Your part holds a steering motor and lets us tension its toothed belt.

Take the motor's axis as datum, with x pointing to the driven pulley, 64.7 mm away. The motor stands on top: gearbox 42 mm across, a centring pilot 25 mm across and 2 high, four M4 threads on a 35 mm circle at 45 degrees. Below lies a flat support plate with M4 threads at (±14, ±28) and a window from x = -30.3 to -70.3, 70 mm wide. The shaft points down through it, and nothing may stick out between your part and the plate.

The belt needs 3 mm of adjustment along x and is set to 130 N, measured with a spring scale pulling towards -x. Peak belt force is 251 N. A second motor with the same holder, mirrored, stands at x = -100.6. The spindle of its pulley, at x = -165.3, ends 15 mm above the plate, and a cable comes out of its top.

Four a year, in a body open at the top.

A flat plate that slides on the support and is then clamped needs no guides. It is 50 x 68 mm, laser-cut from 5052 sheet and anodised all over.

Four slots, 7.5 x 4.8 mm, give the M4 screws 3.5 mm of travel along the belt. At about 2 kN a screw and a friction of 0.15, they hold 4 x 2,000 x 0.15 = 1,200 N, well above the belt's 251.

The motor's screws come from below and must lie flush, so they are countersunk. A 4.76 mm sheet keeps 2.5 mm of straight hole above the countersink; 3 mm would keep less than 1. The centre hole, 25.3 mm, locates the pilot.

A 15 mm wide tongue reaches away from the pulley, with a 5 mm eye 38 mm from the axis for the spring scale's hook. It ends at 45.5 mm, so two facing tongues stand 9.6 mm apart, and still 6 mm with both motors at the end of their slots. The eye lies over the plate's window, which leaves room for the hook.

The scale pulls on both runs of the belt, which lean 17 degrees to x. For 130 N in each, about half the peak force, it must read 2 x 130 x cos 17° = 250 N. At a reading of 130 N the slack run would hang loose under load.

A scale can't be hooked straight into the eye: the second motor's gearbox leaves only 100.6 - 38 - 21 = 41.6 mm. It needs a sling: two 110 mm cords from the eye, one on each side of that gearbox, to the ends of a 90 mm bar, and a third cord, 100 mm long, from the bar's middle to the scale. The bar lies 100 mm from the eye, just short of the second pulley's spindle, so the third cord must pass over the spindle's end, beside the cable. This tilts the pull by about 6 degrees, which costs less than 1% of it. The body's side panel must be off for this, as the scale lies outside.

The part in build123d (millimetres):

```python
"""Motor slide. Carries a steering motor. A spring scale in its eye pulls the belt to 130 N before the screws in its slots are tightened."""

import math
from build123d import *

MID_PLATE = 4.76
CLEAR = {3: 3.4, 4: 4.5, 5: 5.5, 6: 6.6, 8: 9}
SIDES, FLIP = (1, -1), Rot(180, 0, 0)
MOTOR_PILOT = 25
MOTOR_PCD = 35
BEAM_CORNER = 6
SLIDE, SLIDE_TRAVEL, SLIDE_BOLTS, SLIDE_EYE = (50, 68), 3, [(a * 14, b * 28) for a in SIDES for b in SIDES], (38, 15, 5)


def ring_of(pcd, count=4, first=45):
    return [(pcd / 2 * math.cos(math.radians(first + k * 360 / count)), pcd / 2 * math.sin(math.radians(first + k * 360 / count))) for k in range(count)]


def holes(points, d):
    with Locations(*points):
        Circle(d / 2, mode=Mode.SUBTRACT)


reach, wide, eye = SLIDE_EYE
with BuildPart() as slide:
    with BuildSketch():
        RectangleRounded(*SLIDE, BEAM_CORNER)
        SlotCenterPoint((-reach / 2, 0), (-reach, 0), wide)
        holes([(-reach, 0)], eye)
        holes([(0, 0)], MOTOR_PILOT + 0.3)
        with Locations(*SLIDE_BOLTS):
            SlotOverall(CLEAR[4] + SLIDE_TRAVEL, CLEAR[4] + 0.3, mode=Mode.SUBTRACT)
    extrude(amount=MID_PLATE)
    with Locations(FLIP), Locations(*ring_of(MOTOR_PCD)):
        CounterSinkHole(CLEAR[4] / 2, 4.5, MID_PLATE, 90)

result = slide.part
```
